- The outer skin of an arm prosthesis's forearm: soft, washable, and replaceable with the hand left on.
- Datum: the elbow axis, along x; z up, front at −y.
- Under it: a hard shell, 67 mm wide and 54 mm deep at z = −30, 59 × 43 mm at −130, and 60 × 38 mm at −188.
- At the back, on an axis along y at z = −16.5, stands a grip dial: a 13.6 mm stem, then a knob 29 mm in diameter that starts at y = 35. It must turn and be pulled out by 1.6 mm.
- The elbow bends 125° forward, which brings the upper arm against the top of the forearm's front.
- The hand's glove buttons on at the back, at z = −188. Its blind socket has a bore of 9.94 mm and begins at y = 20.
- It may be no more than 90 mm across, to go under a shirt.
- It carries no load but its own stretch. Sweat, drizzle and dust.
- 40 a year.

A closed tube would have to pass over the hand, so this sleeve opens like a coat. A gap runs down its whole front, only 1.2 mm wide over the middle of the forearm, and the sleeve is laid round from behind. It is 1 mm silicone, pressed over a last and peeled off.

Two straps close the front, at z = −75 and −140, each 10 mm wide and buttoned over a stud with a 5 mm neck and an 8 mm head. Above z = −130 the sleeve is looser than the shell, so no stretch draws its edges together. Silicone this thin carries its own weight over only some 25 mm, and each side is about 100 mm round, so without straps the flaps could sag open when the forearm is raised. The 55 mm of edge between the straps is held at both ends, and sags like 21 to 31 mm held at one. The corners above the upper strap reach some 38 mm past it and can still droop a little; a strap higher up would lie where the skins fold at the elbow.

The straps are cut from 1 mm silicone sheet, and each is bonded to one flap with silicone adhesive. The studs are moulded with the sleeve. Their heads stand out 1.5 mm all round, and bend as they are pulled from the mould.

It is 74 × 60 mm at its widest, near z = −26. From z = −130 down it lies close on the shell.

At the back a 17 mm hole stretches over the 29 mm knob, about 70 %, and closes round the 13.6 mm stem with 1.7 mm to spare. So the knob holds the sleeve up and still turns. The front is cut down to about z = −32, which just clears the upper arm's hard parts when the elbow bends. The upper arm's own silicone skin still comes down on the front as far as about z = −64 at 125°, and both skins have to fold there.

Low on the back, a tongue 26 mm wide carries the glove's stud, 13 mm across its head and 1.8 mm proud. A further 1.2 mm slit runs down the middle of the back.

The stud's head is 1 mm thick, on a 10 mm neck. A plain 10 mm cylinder would not hold the glove: the 9.94 mm bore would squeeze it by only 0.06 mm, which resists a pull of about 0.1 N. Over the head, the socket's lip has to stretch by some 30 %. The glove's designer is asked for the groove that takes the head: 13.2 mm across and 1.2 mm deep, from a lip 0.8 mm thick to the socket's floor. Without it the glove does not button on.

The model, in build123d:

```python
"""Forearm sleeve."""

import math
from build123d import *

SKIN_WALL = 1
FOREARM = 245
DIAL_Z = -16.5
DIAL_BOSS_D = 15
FOREARM_SLEEVE = [(-220, -30, 30, -20, 20, 2.6, 0), (-188, -31, 31, -20, 20, 2.6, 0), (-130, -31.5, 31.5, -23, 22, 2.6, 0), (-80, -34.5, 34.5, -28, 26, 2.6, 0),
                  (-26, -37, 37, -31, 29, 2.6, 0), (0, -34.5, 34.5, -29, 27.5, 2.6, 0), (24, -33, 33, -28, 26.5, 2.6, 0)]
SLEEVE_BACK_TOP = [(0, 30), (45, 30), (45, -14), (35, -14), (26, -0.5, 12), (7.5, -0.5), (7.5, 22, 7), (0, 22)]
SLEEVE_FRONT_CUT = [(0, 30), (45, 30), (45, -14), (32, -16, 8), (22, -30, 14), (5, -32, 3), (0.6, -56), (0.6, -153), (14, -153, 10), (27, -185, 30), (26, -225), (0, -225)]
SLEEVE_BACK_CUT = [(13, -154), (14.5, -154), (16, -198, 3), (26, -204, 4), (45, -200), (45, -225), (0, -225), (0, -217), (13, -217, 12)]
GLOVE_STUD_Z = 57
STUD_D = 10
STUD_Y = (20, 21.8)
STUD_HEAD = (13, 1)  # diameter, thickness; it sits behind a lip in the glove's socket
FRONT_STRAP_Z, FRONT_STRAP_GAP = (-75, -140), 0.2  # the gap under a strap is filled with adhesive at its root
FRONT_STUD_X, FRONT_STUD_D, FRONT_STUD_HEAD = -8, 5, (8, 1)
SLEEVE_SLIT = (-181, -56)
CUT, KEEP = Mode.SUBTRACT, Mode.INTERSECT
WAY = {"X": Vector(1, 0, 0), "Y": Vector(0, 1, 0), "Z": Vector(0, 0, 1)}
SIDES = (1, -1)


def across(axis, at=0):
    """The sketch plane square to an axis: (y, z) across X, (x, z) across Y, (x, y) across Z."""
    return {"X": Plane.YZ.offset(at), "Y": Plane.XZ.offset(-at), "Z": Plane.XY.offset(at)}[axis]


def polar(r, degrees, centre=(0, 0)):
    return centre[0] + r * math.cos(math.radians(degrees)), centre[1] + r * math.sin(math.radians(degrees))


def flipped(points, side=-1):
    return [(side * u, *rest) for u, *rest in points]


def both_halves(half):
    return half + flipped([p for p in half[::-1] if p[0]])


def outline(points, radius=0):
    """A face through corners (u, v) or (u, v, corner radius)."""
    corners, runs = [Vector(*p[:2]) for p in points], []
    wanted = [p[2] if len(p) > 2 else radius for p in points]
    for k, here in enumerate(corners):
        after = (k + 1) % len(corners)
        back, on = corners[k - 1] - here, corners[after] - here
        half = math.radians(back.get_angle(on)) / 2
        if half > math.radians(89.99):
            continue
        if not wanted[k]:
            runs.append([here])
            continue
        reach = min(wanted[k] / math.tan(half), back.length * (0.47 if wanted[k - 1] else 0.94), on.length * (0.47 if wanted[after] else 0.94))
        crown = reach * (1 - math.sin(half)) / math.cos(half)
        back, on = back.normalized(), on.normalized()
        runs.append([here + back * reach, here + (back + on).normalized() * crown, here + on * reach])
    edges = []
    for run, following in zip(runs, runs[1:] + runs[:1]):
        if len(run) == 3:
            edges.append(Edge.make_three_point_arc(*run))
        edges.append(Edge.make_line(run[-1], following[0]))
    face = Face(Wire(edges))
    return face if face.normal_at().Z > 0 else -face


def slab(shape, axis, start, end, radius=0):
    """An outline extruded along an axis."""
    face = outline(shape, radius) if isinstance(shape, list) else shape
    return Solid.extrude(across(axis, start) * face, WAY[axis] * (end - start))


def block(x, y, z):
    return Solid.make_box(*(abs(b - a) for a, b in (x, y, z)), Plane((min(x), min(y), min(z))))


def rod(d, axis, start, end, at=(0, 0)):
    origin = across(axis, min(start, end)).from_local_coords(at)
    return Solid.make_cylinder(d / 2, abs(end - start), Plane(origin, z_dir=WAY[axis]))


def even_rows(rows, count):
    """Rows at even steps, on curves through the given ones that never overshoot them."""
    rows = [(*r[:5], *(r[5] if isinstance(r[5], tuple) else (r[5], r[5])), r[6] if len(r) > 6 else (r[3] + r[4]) / 2) for r in rows]
    steps = [math.hypot(b[0] - a[0], max(abs(v - u) for u, v in zip(a[1:5], b[1:5]))) for a, b in zip(rows, rows[1:])]
    rates = [[(v - u) / h for u, v in zip(a, b)] for a, b, h in zip(rows, rows[1:], steps)]
    slopes = [rates[0], *([2 * p * q / (p + q) if p * q > 0 else 0 for p, q in zip(a, b)] for a, b in zip(rates, rates[1:])), rates[-1]]
    out = []
    for i in range(count):
        s, k = i * sum(steps) / (count - 1), 0
        while k < len(steps) - 1 and s > steps[k]:
            s, k = s - steps[k], k + 1
        t, h = s / steps[k], steps[k]
        out.append([(1 + 2 * t) * (1 - t) ** 2 * a + t * (1 - t) ** 2 * h * p + t * t * (3 - 2 * t) * b + t * t * (t - 1) * h * q
                    for a, b, p, q in zip(rows[k], rows[k + 1], slopes[k], slopes[k + 1])])
    return out


def section(z, x0, x1, y0, y1, front, back, mid, relief=None):
    """A closed curve at z; a fullness of 2 is an ellipse, 6 nearly square. relief(x, z) raises its front and back."""
    points, count = [], 64 if relief else 32
    for k in range(count):
        c, s = polar(1, 360 * (k / count + 5 / 16))
        power, depth = (back, y1 - mid) if s > 0 else (front, mid - y0)
        r = (abs(c) ** power + abs(s) ** power) ** (-1 / power)
        x = (x0 + x1) / 2 + (x1 - x0) / 2 * r * c
        points.append(Vector(x, mid + (depth + (relief(x, z) if relief else 0)) * r * s, z))
    return Wire([Edge.make_spline(points, periodic=True, parameters=list(range(count + 1)))])


def sculpted(rows, wall=0, plane=Plane.XY, closed=None, count=16, relief=None):
    """A smooth loft along z through rows (z, x0, x1, y0, y1, fullness, widest y).
    With a wall it is the room inside, which runs out past both ends, except the closed one (0 or -1)."""
    rows, laid = even_rows(rows, count), []
    for k, row in enumerate(rows):
        a, b = rows[max(k - 1, 0)], rows[min(k + 1, count - 1)]
        flare = [(b[i] - a[i]) / (b[0] - a[0]) * (-1) ** i for i in range(1, 5)]
        shift = wall * sum(math.sin(math.atan(f)) for f in flare) / 4
        if k in (0, count - 1):
            shift = wall * (1 if k == 0 else -1) * (1 if closed is not None and k == closed % count else -1)
        laid.append((row[0] + shift, *(row[i] + (shift * f - wall * math.hypot(1, f)) * (-1) ** i for i, f in enumerate(flare, 1)), *row[5:]))
    return Solid.make_loft([plane * section(*row, relief) for row in laid])


def hollowed(blank, room):
    with BuildPart() as skin:
        add(blank)
        add(room, mode=CUT)
    return skin.part


def over_front(solid, low, high):
    """What of a solid lies between two heights over the sleeve's outside."""
    with BuildPart() as layer:
        add(solid)
        add(sculpted(FOREARM_SLEEVE, -high), mode=KEEP)
        add(sculpted(FOREARM_SLEEVE, -low), mode=CUT)
    return layer.part


def front_strap(z):
    """A strap across the front's gap, drawn buttoned: strap, bond to one flap, and the neck and head of the stud on the other."""
    top = FRONT_STRAP_GAP + SKIN_WALL
    under_head = top + FRONT_STRAP_GAP
    strap = slab([(12, z - 5), (12, z + 5), (-13, z + 5, 4), (-13, z - 5, 4)], "Y", -40, -4)
    bond = block((2, 11), (-40, -4), (z - 4, z + 4))
    neck, head, hole = (rod(d, "Y", -40, -4, (FRONT_STUD_X, z)) for d in (FRONT_STUD_D, FRONT_STUD_HEAD[0], FRONT_STUD_D + 0.4))
    return [over_front(strap - hole, FRONT_STRAP_GAP, top), over_front(bond, -0.5, top - 0.5),
            over_front(neck, -0.5, under_head + 0.5), over_front(head, under_head, under_head + FRONT_STUD_HEAD[1])]


def forearm_sleeve_form():
    with BuildPart() as blank:
        add(sculpted(FOREARM_SLEEVE))
        add(slab(both_halves(SLEEVE_FRONT_CUT), "Y", -40, -4), mode=CUT)
        for side in SIDES:
            add(slab(flipped(SLEEVE_BACK_CUT, side), "Y", -40, 40), mode=CUT)
        add([slab(both_halves(SLEEVE_BACK_TOP), "Y", -5, 40), block((-0.6, 0.6), (0, 40), SLEEVE_SLIT)], mode=CUT)
        add(rod(DIAL_BOSS_D + 2, "Y", 0, 40, (0, DIAL_Z)), mode=CUT)  # buttons over the dial
        add([rod(d, "Y", start, STUD_Y[1], (0, GLOVE_STUD_Z - FOREARM))
             for d, start in ((STUD_D, STUD_Y[0] - SKIN_WALL), (STUD_HEAD[0], STUD_Y[1] - STUD_HEAD[1]))])  # the glove's stud: neck and head
        add([piece for z in FRONT_STRAP_Z for piece in front_strap(z)])
    return blank.part, sculpted(FOREARM_SLEEVE, SKIN_WALL)


result = hollowed(*forearm_sleeve_form())
```
